A robot arm turns on a bearing plate above the hull's floor. Two parallel beams carry that plate across the hull; you are designing the beam. Sixty are needed a year.

From the beam's middle, measured along it:
- M6 threads in the bearing plate at ±62 mm. The plate's underside is 50 mm above the floor.
- M6 bolt holes in the floor at ±181 mm, with nuts below. The hull's walls support the floor there.
- The box around it leaves 206 mm either way.

When the arm pushes with its peak of 150 N·m, one beam is pressed down and the other pulled up with 1.8 kN, shared by its two plate screws. A motor and cables hang between the beams, and a second motor just outside one of them; keep within 11 mm of your centreline on both sides. It's a dry space, but both ends must be reachable with a hex key from above or below.

I use 20 × 50 mm rectangular tube of 6061-T6 with 2 mm walls, stood on edge, sawn to 384 mm and drilled in a jig. Its height fills the 50 mm between floor and plate, so it needs no feet or spacers.

A screw right through the tube would squash it. Each screw therefore clamps one wall only, through a 6.6 mm hole, and an 11 mm hole in the opposite wall lets its head and the key in. The plate's screws at ±62 go in from below, the floor's at ±181 from above.

The load bends the tube with 900 N × 119 mm = 107 N·m. At the plate's screws the two holes leave a section modulus of about 2,080 mm³, so the stress is 51 MPa, far below the alloy's yield of about 240.

The part in OpenSCAD (millimetres):

```openscad
// Bridge tube.

$fn = 96;
eps = 0.01;

CLEAR = 6.6;  // M6, ISO 273 medium
SHEET = 2;

BRIDGE_TUBE = [20, 50];
BRIDGE_HALF = 192;
BRIDGE_BOLT = 181;
BRIDGE_ACCESS = 11;
PLATE_SCREWS = 62;

LINK_CORNER = 3;

module centred(width, height, radius) {
    offset(r = radius)
        offset(delta = -radius)
            square([width, height], center = true);
}

module tube_section(width, height) {
    difference() {
        centred(width, height, LINK_CORNER);
        centred(width - 2 * SHEET, height - 2 * SHEET, LINK_CORNER - SHEET);
    }
}

// A pair of holes at -along and along, through the upper (side = 1) or lower (side = -1) wall.
module holes(along, side, d) {
    for (x = [-along, along])
        translate([x, 0, side * (BRIDGE_TUBE[1] - SHEET) / 2])
            cylinder(d = d, h = SHEET + 2 * eps, center = true);
}

difference() {
    rotate([90, 0, 90])
        linear_extrude(height = 2 * BRIDGE_HALF, center = true)
            tube_section(BRIDGE_TUBE[0], BRIDGE_TUBE[1]);

    for (row = [[PLATE_SCREWS, 1], [BRIDGE_BOLT, -1]]) {
        holes(row[0], row[1], CLEAR);
        holes(row[0], -row[1], BRIDGE_ACCESS);
    }
}
```
